A robot's turning deck needs a floor that ties its frame to the slewing ring. The datum is the swivel axis, with Y along the deck.

40 mm square steel tubes are welded on top along X ±115, upright 3 mm sheets across at Y ±46.5 and ±535.5, and a 16 mm switch flag below at (0, -108). The ring below has eight M8 threads on a 352 circle, at any angle, and 8 mm dowels at (0, ±176). In the centre, two 7 mm screw heads on a slip ring's rotor, 36 mm apart, reach into your part. They must turn it without side load, with its cables between them.

Screws: side panels M5 at (±300, ±510), end guards M6 at (±240, ±535), electrics M4 at (±72, 340) and (±68, -330). Panels' lower corners lie at X ±321, guards at Y ±550. Load: 2 kN down and 500 N·m tilting. 300 a year.

The tubes carry the bending, so the floor only has to hold them to the ring. I make it from 3 mm S235, laser-cut and welded to the frame. At 636 x 1,098 mm it stays 3 mm inside the panels' corners and 1 mm short of each guard.

The ring's screws start 22.5 degrees off the axes. That puts every one of them about 28 mm from the side of a tube, so a hexagon key reaches its head and the sheet has little span to bend over. The worst screw pulls 4 x 500 / (8 x 0.352) - 2,000 / 8 = about 460 N.

Slots for 30 mm tabs locate the upright sheets. The rotor's 7 mm screw heads stand loose in 8 mm holes, which turn it without loading its bearing, and a 24 mm hole between them passes the cables. Guard and panel holes are oversize, to allow for the welded frame.

The part in CadQuery (millimetres):

```python
"""Deck floor."""

from math import cos, radians, sin
import cadquery as cq

LENGTH = 1170
TAB_PLAY = 0.5
TAB_L = 30
OUTER_CIRCLE = 352
RING_SCREWS = 8
DOWEL_D = 8
DOWEL_PLAY = 0.2
HOME_Y = -108
FLAG_D = 16
SLIP_PITCH = 36
GUARD_T = 35
DECK_END = LENGTH / 2 - GUARD_T
STRIP_GAP, SIDE_T = 70, 10
BELT_Y = (DECK_END + STRIP_GAP / 2) / 2
SIDE_Y = DECK_END - SIDE_T - BELT_Y  # from a belt's middle to its side plates
PANEL_SCREW_Y = 535
LOCK_X = 240
LOCK_HOLE = 7.5
PAN_T, PAN_W, FLANGE_SCREW = 3, 636, (300, 510)
TUBE_L = 2 * DECK_END - 2
BULKHEAD_T = 3
MODULE_SHIM = 3
BULKHEAD_TAB_X = 163  # tabs in the deck floor set the bulkheads' places
DRIVE_PITCH = 144
DECK_DRIVE_Y = 340
IO_Y = -330
IO_PITCH = 136
CLEAR = {3: 3.4, 4: 4.5, 5: 5.5, 6: 6.6, 8: 9, 10: 11}
CLINCH = {3: (4.2, 6.3, 1.5), 4: (5.4, 7.9, 2), 5: (6.4, 8.7, 2), 6: (8.7, 11, 4)}  # shank, body, height


def grid(dx, dy):
    """The corners of a rectangle, or the ends of a line, about the origin."""
    return [(x, y) for x in sorted({-dx / 2, dx / 2}) for y in sorted({-dy / 2, dy / 2})]


def circle(d, count, start=0):
    return [(d / 2 * cos(a), d / 2 * sin(a)) for a in (radians(start + 360 * k / count) for k in range(count))]


OUTER_HOLES = circle(OUTER_CIRCLE, RING_SCREWS, 22.5)
OUTER_DOWELS = grid(0, OUTER_CIRCLE)
HOME = (0, HOME_Y)
DECK_DRIVE_HOLES = [(x, DECK_DRIVE_Y) for x, _ in grid(DRIVE_PITCH, 0)]
IO_HOLES = [(x, IO_Y) for x, _ in grid(IO_PITCH, 0)]
FLANGE_HOLES = grid(2 * FLANGE_SCREW[0], 2 * FLANGE_SCREW[1])
LOCK_HOLES = grid(2 * LOCK_X, 2 * PANEL_SCREW_Y)
BULKHEAD_Y = (BELT_Y - SIDE_Y + BULKHEAD_T / 2, BELT_Y + SIDE_Y - MODULE_SHIM - BULKHEAD_T / 2)

floor = (
    cq.Workplane("XY")
    .box(PAN_W, TUBE_L, PAN_T, centered=(True, True, False))
    .edges("|Z")
    .fillet(3)
    .faces(">Z")
    .workplane(origin=(0, 0, PAN_T))
    .pushPoints([p for y in BULKHEAD_Y for p in grid(2 * BULKHEAD_TAB_X, 2 * y)])
    .rect(TAB_L + TAB_PLAY, BULKHEAD_T + TAB_PLAY)
    .cutThruAll()
    .pushPoints([(0, 0)])
    .hole(24)
    .pushPoints(OUTER_HOLES)
    .hole(CLEAR[8])
    .pushPoints(OUTER_DOWELS)
    .hole(DOWEL_D + DOWEL_PLAY)
    .pushPoints(grid(SLIP_PITCH, 0))
    .hole(8)  # two screw heads on the slip ring's rotor stand loose in these and turn it
    .pushPoints([HOME])
    .hole(FLAG_D / 2)  # the home flag is plug-welded here
    .pushPoints(LOCK_HOLES)
    .hole(LOCK_HOLE)
    .pushPoints(FLANGE_HOLES)
    .hole(CLEAR[6])
    .pushPoints(DECK_DRIVE_HOLES + IO_HOLES)
    .hole(CLINCH[4][0])
)

result = floor
```
